Two equal pulleys link a servo motor to the reducer that bends a robot's wrist; please design one that serves both ends. That makes 3,000 a year.

The belt has round teeth at 3 mm pitch, is 6 mm wide and has 232 teeth. The shafts are 312 mm apart. Each shaft is 8 mm with one flat 1 mm deep. From the face that the pulley sits against, the belt's middle is at 5.8 mm and the shaft ends at 8.9 mm, with an M3 thread in its end. At the reducer that face is a small bearing's inner ring, so nothing wider than 11 mm may touch it; the bearing's cap stands 1 mm beyond the ring, round a 13 mm hole. At the motor it is the step at which the shaft's flat ends. A loose 27 mm disc under the end screw guards the belt's outer side.

Peak torque is 0.64 N m at up to 5,333 rpm. The belt case is dry and closed.

The belt is 696 mm long and two spans take 624, which leaves 72 mm, or 24 teeth, for the two half wraps. At that pitch radius of 11.5 mm the belt pulls 0.64 / 0.0115 = 56 N, shared by twelve teeth.

This is light work at high speed, so I turn it from 6061-T6, broach the bore and mill the grooves.

A 10.6 mm hub, 1.5 mm long, touches only the bearing's inner ring and keeps the flange 0.5 mm off the bearing's cap. Next comes a 1 mm flange of 27 mm diameter in one piece with the pulley. The toothed part is 6.6 mm wide, so the 6 mm belt has room, and its outer end stays open: the belt slips on sideways before the loose disc goes on. The pulley ends at 9.1 mm, 0.2 beyond the shaft, so that the end screw clamps it. At the motor it bears on only 3.6 mm² of step, so that screw gets no more than 0.5 N m: about 830 N, or 230 MPa, where 6061-T6 yields at 276. The usual 1.2 N m would crush the bore's edge. The flat in the bore has 0.01 mm of play, as the drive reverses constantly.

The part in build123d (millimetres):

```python
"""Bend pulley. The face that it sits against is at z = 61.5; its open end points to +z."""

import math
from collections import namedtuple
from build123d import *

Turned = namedtuple("Turned", "start outside inside grooves", defaults=[(), ()])
Pulley = namedtuple("Pulley", "teeth blank grooves shaft flats")


def rect(u0, u1, v0, v1, radius=0):
    return [(u0, v0, radius), (u1, v0, radius), (u1, v1, radius), (u0, v1, radius)]


def sense(way):
    return 1 if way[0] == "+" else -1


def pitch_radius(teeth):
    return teeth * BELT_PITCH / (2 * math.pi)


def pulley_d(teeth):
    return round(2 * (pitch_radius(teeth) - BELT_LAND), 2)


EDGE = 0.3
WRIST_SHAFT, FLAT_DEPTH = 8, 1
FLAT_PLAY = {1: 0.01, 2: 0.05}
BELT_PITCH = 3
BELT_LAND = 0.38
BEND_BELT = dict(teeth=232, width=6, driven=24, motor=24)
TWIST_BELT = dict(teeth=320, width=6, driven=80, motor=16)
PULLEY_HUB, PULLEY_TEETH, PULLEY_END = 61.5, 64, 70.6
PULLEY_FLANGE_D, GROOVE_WIDTH, GROOVE_DEPTH = 27, 2, 1.3
BEND_PULLEY, TWIST_MOTOR_PULLEY = [
    Pulley(belt["motor"], Turned(PULLEY_HUB, [(10.6, PULLEY_TEETH - 1), (PULLEY_FLANGE_D, PULLEY_TEETH), (pulley_d(belt["motor"]), PULLEY_END)], [(6, PULLEY_END)]),
           (PULLEY_TEETH, PULLEY_END), WRIST_SHAFT, 1) for belt in (BEND_BELT, TWIST_BELT)]


def plane_at(axis, level):
    """The sketch plane across an axis: its u and v are the other two coordinates in their order."""
    return {"X": Plane.YZ.offset(level), "Y": Plane.XZ.offset(-level), "Z": Plane.XY.offset(level)}[axis]


def spot(way, level, point=(0, 0), turn=0):
    """A place whose z points along the way."""
    plane = plane_at(way[1], level)
    normal = Vector([sense(way) * (way[1] == axis) for axis in "XYZ"])
    return Plane(plane.from_local_coords(point[:2]), plane.x_dir, normal).location * Rot(0, 0, turn)


def bends_of(corners):
    """Each corner's point, radius, directions in and out, and the angle by which the outline turns left there."""
    points = [Vector(c[:2]) for c in corners]
    for k, (corner, point) in enumerate(zip(corners, points)):
        before, after = (point - points[k - 1]).normalized(), (points[(k + 1) % len(points)] - point).normalized()
        yield point, corner[2] if len(corner) > 2 else 0, before, after, math.atan2(before.cross(after).Z, before.dot(after))


def outline(corners):
    arcs = []
    for point, radius, before, after, turn in bends_of(corners):
        back = radius * math.tan(abs(turn) / 2)
        middle = point + (after - before).normalized() * (radius / math.cos(turn / 2) - radius) if radius else None
        arcs.append((point - before * back, middle, point + after * back))
    edges = []
    for (start, middle, end), following in zip(arcs, arcs[1:] + arcs[:1]):
        if middle is not None:
            edges.append(Edge.make_three_point_arc(start, middle, end))
        if (following[0] - end).length > 1e-5:
            edges.append(Edge.make_line(end, following[0]))
    return Wire(edges)


def revolved(points, way="+Z", centre=(0, 0), mode=Mode.ADD):
    """Revolves (radius, along) points about an axis."""
    place = spot(way, 0, centre)
    revolve(place * (Plane.XZ * Face(outline(points))), Axis(place.position, Plane(place).z_dir), mode=mode)


def contour(start, steps, side, edge=EDGE):
    """The (radius, z) points of an outside (side 1) or a bore (side -1), with its sharp edges chamfered."""
    points, z = [], start
    for k, (*ds, to) in enumerate(steps):
        first, last = ds[0] / 2, ds[-1] / 2
        before = (first - steps[k - 1][-2] / 2) * side if k else math.inf
        after = (last - steps[k + 1][0] / 2) * side if k + 1 < len(steps) else math.inf
        sharp = edge and first == last and first > 2 * edge + 0.5
        points += [(first - side * edge, z), (first, z + edge)] if sharp and before > edge + 0.05 else [(first, z)]
        points += [(last, to - edge), (last - side * edge, to)] if sharp and after > edge + 0.05 else [(last, to)]
        z = to
    return [p for k, p in enumerate(points) if not k or p != points[k - 1]]


def turn(shape, way="+Z", centre=(0, 0), mode=Mode.ADD, edge=EDGE):
    outside = contour(shape.start, shape.outside, 1, edge)
    inside = contour(shape.start, shape.inside, -1, edge) or [(0, shape.start), (0, outside[-1][1])]
    revolved(outside + inside[::-1], way, centre, mode)
    for d, low, high in shape.grooves:
        revolved(rect(d / 2, d, low, high), way, centre, Mode.SUBTRACT)


def flatted_bore(low, high, flats=1, d=WRIST_SHAFT):
    with BuildSketch(Plane.XY.offset(low)) as bore:
        Circle(d / 2 + 0.01)
        with PolarLocations(d / 2 - FLAT_DEPTH + FLAT_PLAY[flats], flats):
            Rectangle(4, d, align=(Align.MIN, Align.CENTER), mode=Mode.SUBTRACT)
    extrude(bore.sketch, amount=high - low, mode=Mode.SUBTRACT)


def pulley_grooves(teeth, low, high):
    with BuildSketch(Plane.XY.offset(low)) as grooves:
        with PolarLocations(pulley_d(teeth) / 2 - GROOVE_DEPTH + GROOVE_WIDTH, teeth):
            SlotOverall(2 * GROOVE_WIDTH, GROOVE_WIDTH)
    extrude(grooves.sketch, amount=high - low, mode=Mode.SUBTRACT)


shape = BEND_PULLEY

with BuildPart() as wheel:
    turn(shape.blank, edge=0)
    flatted_bore(shape.blank.start, shape.grooves[1], shape.flats, shape.shaft)
    pulley_grooves(shape.teeth, *shape.grooves)

result = wheel.part
```
